The microphone of a two-way intercom sits on a board behind a drilled front panel, in a housing that also holds the loudspeaker. We need a piece that leads outside sound to it and keeps inside sound away.

- Microphone: round capsule, 4 mm across and 1.5 mm high, soldered to the board. It hears through its top.
- The panel's inner face is 6.0 mm from the board.
- Panel holes are 1.3 mm wide, at a pitch of 2.53 by 2.6 mm, one of them in line with the capsule. Use more than that one.
- It goes on by hand before the panel closes, and must not fall off meanwhile.
- Small errors in the gap must not open a leak.
- Quantity: 60,000 a year.

The piece must seal at both ends and hold itself on, so it should be soft and slightly too small and too long. Silicone keeps its spring for years.

The bore is 3.6 mm, stretched 11% over the 4 mm capsule, which grips without adhesive. The free length is 6.85 mm in a 6.0 mm gap. That 0.85 mm of squeeze presses both ends tight and takes up errors in the gap.

From 2 mm above the board the bore opens as a horn to 6.6 mm. The hole in line and its four neighbours reach 2.6 + 0.65 = 3.25 mm from the axis, so all five lie inside the mouth. The wall is 1.7 mm at the foot and 2.2 mm at the mouth, enough to stand up while the panel closes.

It is pressed in a shut mould. The horn widens all the way out, so its core pulls straight, and a short pin forms the capsule's seat.

CAD program (CadQuery, mm):

```python
"""Microphone boot. Leads sound from five grille holes to the capsule, over which it is stretched"""

import cadquery as cq

DEPTH = 73.2
FRONT = -DEPTH / 2
PANEL_BACK = FRONT + 2
LAMP_BACK = -27.6
LAMP_T = 1.0
BOOT_SEAT = 2
LAMP_FACE = LAMP_BACK - LAMP_T


def turned(corners):
    """A polygon of (r, z), revolved about z."""
    return cq.Workplane("XZ").polyline(corners).close().revolve(360, (0, 0), (0, 1))


length = LAMP_FACE - PANEL_BACK + 0.85
boot = turned([(1.8, 0), (3.5, 0), (3.6, BOOT_SEAT), (5.5, length), (3.3, length), (1.8, BOOT_SEAT)])

result = boot
```
